In a small robot's gearbox one gear runs loose on a 2 mm steel pin that itself turns slowly with the wheel. Heights z are along this pin.
- It is driven by a PA6 pinion, 10 teeth, module 0.5, shifted out by 0.3, z −3.3 to 1.2, on an axis 11.5 mm away. Ratio 3.6.
- It drives a PA6 wheel, 36 teeth, shifted in by 0.3, z 3.5 to 5, on that same axis. Ratio 3.6.
- Below the driving pinion's teeth lies a disc 18.1 mm across, from z −4.6 to tooth tips at −2.2. It comes within 2.45 mm of the pin's centre.
- End stops: a boss at z −5.2, and a gear 3 mm long that floats with this one below a face at z 8.8. Total float about 0.4 mm.
- Stall torque about 0.01 N m, normal speed about 590 rpm. Make 40,000 a year.

The disc below decides the shape. The 36-tooth wheel has to sit above the disc's teeth, at z −1.7 to −0.2, which leaves 0.5 mm. Below it only a slim hub fits. At 3.7 mm across, the hub clears the disc's rim by 0.6 mm and reaches down to the boss.

The 10-tooth pinion runs on up to z 5.45, past the wheel that it drives. The whole is 10.6 mm long, which with the 3 mm gear leaves 0.4 mm of float.

Acetal runs well on steel and against the two PA6 neighbours. Stall puts about 4 N on the pinion's teeth, a light load.

So long a bore is formed by two pins that meet level with the wheel's upper face. It is 2.15 mm there and opens by 0.6° a side toward both ends.

Gate pads beside the hub would hit the disc. The gate lies in a notch 0.6 mm deep in the hub's end, clear of the thrust face.

CAD program (CadQuery, mm):

```python
"""Idler gear."""

import math
import cadquery as cq

BORE_DRAFT = 0.6
PIN_D = 2  # the steel pin that the gear runs on
PIN_RUN = PIN_D + 0.15
LEAD_IN = 0.3
PIN_BOSS_TOP = -5.2
MODULE, PRESSURE, BACKLASH, SHIFT = 0.5, math.radians(20), 0.08, 0.3
PINION_N = 10
GEAR_N = 36
GEAR_HUB_D, GEAR_FOOT = 3.7, PIN_BOSS_TOP + 0.05
IDLER_LOW, IDLER_STEP, IDLER_TOP = -1.7, -0.2, 5.45  # each stack of gears floats by 0.4
GATE_WELL_W = 2
GATE_SUNK = 0.6


def polar(radius, angle):
    return radius * math.cos(angle), radius * math.sin(angle)


def half_tooth(teeth, shift, radius):
    """Half the angle that an involute tooth takes at a radius."""
    involute = lambda a: math.tan(a) - a
    pitch_r = MODULE * teeth / 2
    thick = MODULE * (math.pi / 2 + 2 * shift * math.tan(PRESSURE)) - BACKLASH / 2
    return thick / 2 / pitch_r + involute(PRESSURE) - involute(math.acos(min(1, pitch_r * math.cos(PRESSURE) / radius)))


def spur_outline(teeth, z):
    """Involute teeth, one of them on +x; pinions are shifted out and wheels in."""
    shift = SHIFT if teeth == PINION_N else -SHIFT
    pitch_r = MODULE * teeth / 2
    root, base, tip = pitch_r + MODULE * (shift - 1.25), pitch_r * math.cos(PRESSURE), pitch_r + MODULE * (shift + 1)
    root_half = half_tooth(teeth, shift, root)
    outline = cq.Workplane("XY", origin=(0, 0, z)).moveTo(*polar(root, -root_half))
    for k in range(teeth):
        mid = 2 * math.pi * k / teeth
        rising, falling = ([polar(r, mid + s * half_tooth(teeth, shift, r)) for r in (root, base, (base + tip) / 2, tip)] for s in (-1, 1))
        outline = (
            outline.lineTo(*rising[1])
            .threePointArc(rising[2], rising[3])
            .lineTo(*falling[3])
            .threePointArc(falling[2], falling[1])
            .lineTo(*falling[0])
            .threePointArc(polar(root - 0.03, mid + math.pi / teeth), polar(root, mid + 2 * math.pi / teeth - root_half))
        )
    return outline.close()


wheel = spur_outline(GEAR_N, IDLER_LOW).extrude(IDLER_STEP - IDLER_LOW)
pinion = spur_outline(PINION_N, IDLER_STEP).extrude(IDLER_TOP - IDLER_STEP)
hub = (
    cq.Workplane("YX", origin=(0, 0, IDLER_LOW))
    .circle(GEAR_HUB_D / 2)
    .extrude(IDLER_LOW - GEAR_FOOT, taper=BORE_DRAFT)
)
gear = wheel.union(pinion).union(hub)

# The bore is narrowest in the wheel, where the mould's two pins meet
for plane, end in (("YX", GEAR_FOOT), ("XY", IDLER_TOP)):
    gear = gear.cut(
        cq.Workplane(plane, origin=(0, 0, IDLER_STEP))
        .circle(PIN_RUN / 2)
        .extrude(abs(end - IDLER_STEP), taper=-BORE_DRAFT)
    )
gear = (
    gear.faces(">Z")
    .workplane(origin=(0, 0, IDLER_TOP))
    .cskHole(PIN_RUN, PIN_RUN + 2 * LEAD_IN, 90, depth=2 * LEAD_IN)
)

# The gate lies in a notch of the hub's end
gear = gear.cut(
    cq.Workplane("XY", origin=(0, 0, GEAR_FOOT))
    .box(GEAR_HUB_D, GATE_WELL_W, GATE_SUNK, centered=(False, True, False))
)

result = gear
```
